The last gear of a robot's hollow wrist turns the tool flange, and leaves a way for hoses through its middle. 400 robots a year use one each.

Along the tool axis, from where it meets the oblique axis, in mm:
- Mating bevel: 30 teeth, module 3, ratio 1:1, axis at 50° through the datum.
- Bearing 90 × 106 × 8, from 34 to 42, with a 0.5 shim behind it.
- The tool flange clamps the bearing's inner ring from the front. It has a Ø90 recess, 2 deep, whose floor is at 44.
- A fixed plastic liner, Ø74.4 outside and 70 bore, ends at 30. From 24 on it has ribs of Ø78.5. Its quad ring, 2.62 thick, sits between 25.5 and 28.5 and must run in this part on Ø79.
- The hose way stays 70 clear.
- The housing behind the bearing is bored Ø102.
- Loads: 40 N m peak about the axis, and a 15 kg tool 0.2 m from the bearing.

This ring is gear, bearing journal and seal track at once. I turn it from 42CrMo4 tube, mill the bevel teeth with a ball mill, harden them and grind the seats.

Thirty teeth between radii of 40.2 and 45 mm carry 40 ÷ 0.0426 = 0.94 kN. A Ø95 collar behind the bearing takes the shim, which sets the mesh. The Ø90 journal ends at 43.8 mm, 0.2 mm short of the flange's recess floor, so the flange's screws clamp the bearing ring.

Inside, a Ø79 counterbore runs on the liner's quad ring and squeezes it by 12%. Its tapered mouth lets the ring slide in unhurt. The floor is at 30.5 mm, 0.5 mm beyond the liner's end. From there the bore is 70 mm.

Six M4 threads on an 80 mm circle stand in the middle of the 10 mm wall. At about 6.6 kN each, friction at the bearing ring holds some 220 N m, well above the peak.

The model, in CadQuery:

```python
"""T bevel ring."""

import math
import cadquery as cq

OBLIQUE = 50  # the B axis to R and T
EDGE = 0.5
SEAL_LEAD = 1.7  # the length of a lead-in that a seal passes
BEVEL_BACKLASH = 0.06
BORE_R = 35
FLANGE_BEARING = (90, 106, 8)
NIP = 0.2
SHIM = 0.5  # nominal: each is picked from graded thicknesses, to set a bevel's mesh or to take out a bearing's end play
BEVEL_MODULE, T_BEVEL = 3, (30, 40.2, 45)  # teeth, inner and outer radius
LINER_LEG, LINER_SEAT, LINER_RIB, LINER_GROOVE = 30, 39.5, 1.5, 3  # an elbow that carries the bore past each pair of bevels
CONE = 90 - OBLIQUE / 2
T_FACE = 42


def polar(r, degrees):
    return r * math.cos(math.radians(degrees)), r * math.sin(math.radians(degrees))


def involute(pitch_radius, radius):
    """The angle by which a 20 degree flank has drawn back between the pitch circle and this radius."""
    angles = [math.acos(min(1, pitch_radius * math.cos(math.radians(20)) / r)) for r in (radius, pitch_radius)]
    return math.degrees(math.tan(angles[0]) - angles[0] - math.tan(angles[1]) + angles[1])


def bevel_flank(teeth):
    """Foot, middle and top of a bevel flank on the back cone, as (across, above the pitch cone)."""
    r = BEVEL_MODULE * teeth / 2 / math.cos(math.radians(CONE))
    half = math.degrees((math.pi * BEVEL_MODULE / 2 + BEVEL_BACKLASH) / (2 * r))
    points = [polar(q, half + involute(r, q)) for q in (r - 0.85 * BEVEL_MODULE, r, r + 0.9 * BEVEL_MODULE)]
    return [(y, x - r) for x, y in points]


def bevel_plane(r):
    cone = math.radians(CONE)
    return cq.Plane(origin=(r, 0, r / math.tan(cone)), xDir=(0, -1, 0), normal=(math.sin(cone), 0, math.cos(cone)))


def bevel_section(teeth, r):
    """A tooth gap at pitch radius r of a bevel ring that lies above its apex and looks down; its round root is the ball mill's"""
    k = r / (BEVEL_MODULE * teeth / 2)
    foot, middle, top = [(k * u, k * v) for u, v in bevel_flank(teeth)]
    return (
        cq.Workplane(bevel_plane(r))
        .moveTo(*foot)
        .threePointArc(middle, top)
        .lineTo(-top[0], top[1])
        .threePointArc((-middle[0], middle[1]), (-foot[0], foot[1]))
        .tangentArcPoint(foot, relative=False)
        .wire()
        .val()
    )


teeth, inner, outer = T_BEVEL
T_END = T_FACE + 2
T_BEARING_Z = T_FACE - FLANGE_BEARING[2]
FLANGE_SEAT, FLANGE_LAND = FLANGE_BEARING[0] / 2, 47.5

# The tip cone
rise = math.atan(0.8 * math.sin(math.radians(CONE)) * 2 / teeth)
tip_slope = math.tan(math.radians(CONE) + rise)

# The counterbore, with its lead-in, in which a T bevel runs on the liner's seal
mouth, floor = LINER_LEG - 2 * LINER_RIB - LINER_GROOVE, LINER_LEG + 0.5

top = T_END - NIP
land_low, land_high = T_BEARING_Z - 4, T_BEARING_Z - SHIM

ring = (
    cq.Workplane("XZ")
    .polyline([
        (inner, inner / tip_slope),
        (outer, outer / tip_slope),
        (FLANGE_SEAT, land_low),
        (FLANGE_LAND - EDGE, land_low),
        (FLANGE_LAND, land_low + EDGE),
        (FLANGE_LAND, land_high - EDGE),
        (FLANGE_LAND - EDGE, land_high),
        (FLANGE_SEAT, land_high),
        (FLANGE_SEAT, top - EDGE),
        (FLANGE_SEAT - EDGE, top),
        (BORE_R + EDGE, top),
        (BORE_R, top - EDGE),
        (BORE_R, floor + EDGE),
        (BORE_R + EDGE, floor),
        (LINER_SEAT, floor),
        (LINER_SEAT, mouth),
        (inner, mouth - SEAL_LEAD),
    ])
    .close()
    .revolve(360, (0, 0, 0), (0, 1, 0))
)

# Flange screws: M4, with the tapping drill going deeper
screw_d, pilot_d, depth, extra = 4, 3.3, 7.5, 1.4
screw_hole = (
    cq.Workplane("XZ")
    .polyline([
        (0, top - depth - extra - 0.3 * pilot_d),
        (pilot_d / 2, top - depth - extra),
        (pilot_d / 2, top - depth),
        (screw_d / 2, top - depth),
        (screw_d / 2, top),
        (0, top),
    ])
    .close()
    .revolve(360, (0, 0, 0), (0, 1, 0))
    .val()
)
flange_screws = cq.Workplane("XY").polarArray(80 / 2, 30, 360, 6).eachpoint(lambda loc: screw_hole.moved(loc))
ring = ring.cut(flange_screws)

# Teeth
gap = cq.Solid.makeLoft([bevel_section(teeth, r) for r in (inner - 2, outer + 3)], True)
gaps = cq.Workplane("XY").newObject(
    [gap.moved(cq.Location((0, 0, 0), (0, 0, 1), 360 * k / teeth)) for k in range(teeth)]
)

result = ring.cut(gaps)
```
